The two black ABS halves of a grabber's handle end in a nose round the shaft tube, and this part has to keep them shut there. Forward of the seam where the full 20 mm square barrel stops, the nose is 16.2 mm square with 4.2 mm corners and 21.5 mm long; a 13 mm square tube with 3 mm corners runs out of it, and a boss for a 2.9 mm tapping screw with a 5.5 mm head lies on the axis 11 mm ahead of the seam, open to the right. When the tool is rolled on its side, 10 N at the jaws, 640 mm ahead, levers the halves apart; the part is slid into place along the tube, is seen and rained on, and 200,000 a year are made.

The sideways load makes 10 × 0.64 = 6.4 N m at the seam. A closed ring holds the halves against it without a joint of its own that could open.

The ring is 24 mm long and 20 mm square at the seam, flush with the barrel. Inside it is 16.8 mm square at the mouth and narrows to 16.3 mm at the bottom, so it starts easily over the 16.2 mm nose and ends close. A 2 mm end wall with a 13.2 mm square opening covers the nose and lets the ring slide along the tube.

It is injection moulded along its axis, in ABS to match the handle, and the draft gives the narrowing for nothing. A side pin forms the 3.2 mm screw hole and a shallow 6.2 mm seat for the head. The single screw keeps the ring from creeping forward.

The model, in CadQuery:

```python
"""Ferrule. Holds the noses of the grip shells together round the tube. Drawn along Z, from its open end."""

import cadquery as cq

PIN_DRAFT = 0.6
WALL, PLAY = 2, 0.2
RUN_D = 3.2
WELL_D = 6.2
TUBE, TUBE_R = 13, 3
FERRULE_L, FERRULE, FERRULE_R, FERRULE_CHAMFER = 24, 20, 5.5, 0.5
SPIGOT = 16.2
SPIGOT_R = 4.2
FERRULE_SCREW_X = -11
FERRULE_SEAT = 9.5


def rounded_square(side, r):
    """A centred square with its corners rounded to r."""
    return cq.Sketch().rect(side, side).vertices().fillet(r)


ferrule = (
    cq.Workplane("XY")
    .placeSketch(rounded_square(FERRULE, FERRULE_R))
    .extrude(FERRULE_L, taper=PIN_DRAFT)
    .faces(">Z").edges().fillet(1)
    .faces("<Z").edges().chamfer(FERRULE_CHAMFER)
)

spigot = (
    cq.Workplane("XY")
    .placeSketch(rounded_square(SPIGOT + 3 * PLAY, SPIGOT_R + PLAY))
    .extrude(FERRULE_L - WALL, taper=PIN_DRAFT)
)
tube = (
    cq.Workplane("XY", origin=(0, 0, FERRULE_L))
    .placeSketch(rounded_square(TUBE + PLAY, TUBE_R))
    .extrude(-WALL)
)
run = (
    cq.Workplane("YZ", origin=(0, 0, -FERRULE_SCREW_X))
    .circle(RUN_D / 2)
    .extrude(-FERRULE)
)
well = (
    cq.Workplane("YZ", origin=(-FERRULE_SEAT, 0, -FERRULE_SCREW_X))
    .circle(WELL_D / 2)
    .extrude(FERRULE_SEAT - FERRULE)
)

result = ferrule.cut(spigot).cut(tube).cut(run).cut(well)
```
